- Job: cushions the calf against a stiff panel of a prosthetic socket.
- Panel: 55 mm wide and 138 mm long, with corner radii of 16.5 mm at the top and 24.5 mm at the bottom. Its inner face is a hollow cylinder of 52 mm radius, with the axis along the panel's length.
- The panel slides in and out of a window whose edges close in behind it, so nothing may stand out past the panel's rim.
- Load: about 1.3 kN over the whole face when the socket is pulled as tight as it goes; far less in normal wear.
- Worn all day over a liner, with sweat.
- Needed: 200 a year.

A calf needs an even, soft pressure. I choose 8 mm closed-cell EVA foam of Shore A 35, which takes up hardly any sweat. Spread over roughly 6,100 mm², 1.3 kN comes to 0.2 MPa.

A moulded pad would need a tool. Since the panel's inner face curves one way only, a flat blank bends onto it without creases, so a simple cutting die is enough.

The pad stays 2.5 mm inside the panel's rim all round, which keeps it off the window's edges. That makes it 133 mm long, with 14 mm corners above and 22 mm below. Its width is measured along the middle of the foam, at 48 mm radius, where bending neither stretches nor squeezes it: 48 mm flat. Glued in, it has a 52 mm radius outside and 44 mm toward the limb.

The model, in FreeCAD:

```python
"""Rear pad."""

import math

import FreeCAD as App
import Part
from FreeCAD import Vector

PANEL_L = 138
PAD_T, PAD_INSET = 8, 2.5
PANELS = {"rear": (0, 55, 16.5, 24.5, 52, 4.4, 1), "left": (-147, 30, 14.5, 14.5, 45, 4.6, 4), "right": (147, 30, 14.5, 14.5, 45, 4.6, 4)}


def pad_size(name):
    """The flat pad: width, length, corner radius at the top and the bottom."""
    _, width, top_r, bottom_r, radius, *_ = PANELS[name]
    flat = math.floor(2 * (radius - PAD_T / 2) * math.asin((width / 2 - PAD_INSET) / radius))
    return flat, PANEL_L - 2 * PAD_INSET, min(top_r - PAD_INSET, flat / 2 - 0.5), min(bottom_r - PAD_INSET, flat / 2 - 0.5)


def pad_outline(name):
    width, length, top_r, bottom_r = pad_size(name)
    x, y = width / 2, length / 2
    top_m, bottom_m = top_r * (1 - math.sqrt(0.5)), bottom_r * (1 - math.sqrt(0.5))
    return [
        Part.LineSegment(Vector(bottom_r - x, -y, 0), Vector(x - bottom_r, -y, 0)).toShape(),
        Part.Arc(Vector(x - bottom_r, -y, 0), Vector(x - bottom_m, bottom_m - y, 0), Vector(x, bottom_r - y, 0)).toShape(),
        Part.LineSegment(Vector(x, bottom_r - y, 0), Vector(x, y - top_r, 0)).toShape(),
        Part.Arc(Vector(x, y - top_r, 0), Vector(x - top_m, y - top_m, 0), Vector(x - top_r, y, 0)).toShape(),
        Part.LineSegment(Vector(x - top_r, y, 0), Vector(top_r - x, y, 0)).toShape(),
        Part.Arc(Vector(top_r - x, y, 0), Vector(top_m - x, y - top_m, 0), Vector(-x, y - top_r, 0)).toShape(),
        Part.LineSegment(Vector(-x, y - top_r, 0), Vector(-x, bottom_r - y, 0)).toShape(),
        Part.Arc(Vector(-x, bottom_r - y, 0), Vector(bottom_m - x, bottom_m - y, 0), Vector(bottom_r - x, -y, 0)).toShape(),
    ]


name = "rear"

radius = PANELS[name][4]
middle = radius - PAD_T / 2
rim = pad_outline(name)
sections = []
for z in (middle / 2, middle * 1.5):  # the cut edge stays square to the sheet
    edges = []
    for edge in rim:
        first, last = edge.ParameterRange
        flat_points = [edge.valueAt(first + (last - first) * k / 8) for k in range(9)]
        points = [Vector(z * math.tan(p.x / middle), p.y, z) for p in flat_points]
        curve = Part.BSplineCurve()
        curve.interpolate(Points=points, Parameters=[float(k) for k in range(9)])
        edges.append(curve.toShape())
    sections.append(Part.Wire(edges))
pad = Part.makeLoft(sections, True, True)

start, axis = Vector(0, -PANEL_L, 0), Vector(0, 1, 0)
sheet = Part.makeCylinder(radius, 2 * PANEL_L, start, axis).cut(
    Part.makeCylinder(radius - PAD_T, 2 * PANEL_L, start, axis))

result = pad.common(sheet)
Part.show(result)
```
